This is the upper member of the elbow hinge on a below-elbow prosthesis, one per side, 100 a year. Measure from the upper-arm bar's inner face and from the elbow axis, which is square to it.

- Bar: 20 mm wide, outer face at 10 mm. Its end is rebated 6.25 mm deep from the inside, from 25 to 14.7 mm short of the axis. Two M3 bolts cross it 18 mm from the axis, 9 mm apart.
- Forearm eye: 14 mm wide, lying 0 to 5.5 mm out, with a 0.5 mm washer outside it. It widens to 20 mm between 16 and 19 mm from the axis.
- Forearm bar: starts 18 mm from the axis, 5.5 to 10 mm out.
- Pivot: a 7 mm knurled brass sleeve, held outside the eye and ending 12.5 mm out under a 9.5 mm screw head.

The forearm swings 35° back and must stop at 120° of bend. Each hinge carries 71 N in its plane. Stay within 16 mm of the datum face. Expect sweat and 55 °C.

The load crosses from a boss outside the eye to a plate beside it, so the place where they join decides the part. I make them one block in PETG. Printed flat, the boss would stand on a single layer line; printed on edge, every layer in the plate's 20 mm width runs from plate to boss. The boss stands 3 mm past either edge, so the plate is printed on support.

The pocket for the eye has flanks that stop the forearm at 120°. Because the eye is only 14 mm wide, about 70 mm² of plate is left under the block. With 71 N acting 12 mm away, the twist there gives roughly 6 MPa of shear.

The pocket is 6.25 mm deep, which leaves 0.25 mm beside the eye and washer. The boss is 26 mm across and grips the sleeve over 6.25 mm in a bore reamed to 7 mm. An 11 mm recess, 1.5 mm deep, takes the screw head. The block runs back at full width to 14.5 mm, just short of the bar. Its corners lie 17.6 mm from the axis, so the forearm bar clears them as it swings.

The model, in CadQuery:

```python
"""Upper hinge plate. One block: the boss runs back at the plate's full width, up to the upper-arm bar's end.

The elbow axis is the Y axis, and x runs to the wrist. y is measured outward from the arm's middle, so the bar's inner face is at y = 42.
"""

from math import radians, sin, tan
import cadquery as cq

BAR_W = 20
SCREW_PITCH = 9
M3_HOLE = 3.4
ELBOW_FLEX = 120
BOSS_D, BOSS_T, BOSS_RECESS, EYE_T, EYE_PLAY, THRUST_T = 26, 6.25, 11, 5.5, 0.25, 0.5
EYE_ROOM = EYE_T + EYE_PLAY + THRUST_T
SLEEVE_SEAT = 7
BLUE_IN = 42
BLUE_FACE = 52
PLATE_ENDS, PLATE_BOLTS, PLATE_SUNK = (-25, 30), (-18, 22), 1.5
PLATE_BLOCK = -14.5
PLATE_EYE = 14


def face_at(y):
    """A workplane on a bar's face: x along the arm, normal outward."""
    return cq.Workplane(cq.Plane(origin=(0, y, 0), xDir=(1, 0, 0), normal=(0, 1, 0)))


def pairs(*stations):
    return [(x, side * SCREW_PITCH / 2) for x in stations for side in (1, -1)]


def swing_room(eye):
    """What a forearm's eye of that width sweeps; its flanks are the elbow's stops."""
    apex, flank = -eye / 2 / sin(radians(ELBOW_FLEX)), BAR_W / tan(radians(ELBOW_FLEX))
    return [(apex, 0), (apex + flank, -BAR_W), (BAR_W, -BAR_W), (BAR_W, BAR_W), (apex + flank, BAR_W)]


eye = BLUE_IN + EYE_ROOM
face = eye + BOSS_T + PLATE_SUNK

boss = face_at(eye).circle(BOSS_D / 2).extrude(face - eye).faces(">Y").edges().chamfer(0.5)
block = (
    cq.Workplane("XY")
    .polyline([(PLATE_BLOCK, eye), (0, eye), (0, face - 1), (PLATE_BLOCK / 2, face - 1), (PLATE_BLOCK, BLUE_FACE + 1)])
    .close()
    .extrude(BAR_W / 2, both=True)
)
bar_end = (
    face_at(BLUE_IN)
    .center(PLATE_ENDS[0] / 2, 0)
    .rect(-PLATE_ENDS[0], BAR_W)
    .extrude(EYE_ROOM)
    .cut(face_at(BLUE_IN).polyline(swing_room(PLATE_EYE)).close().extrude(EYE_ROOM))
)

plate = (
    boss.union(block)
    .union(bar_end)
    .copyWorkplane(face_at(face))
    .pushPoints([(0, 0)])
    .cboreHole(SLEEVE_SEAT, BOSS_RECESS, PLATE_SUNK)
    .copyWorkplane(face_at(face))
    .pushPoints(pairs(PLATE_BOLTS[0]))
    .hole(M3_HOLE)
)

result = plate
```
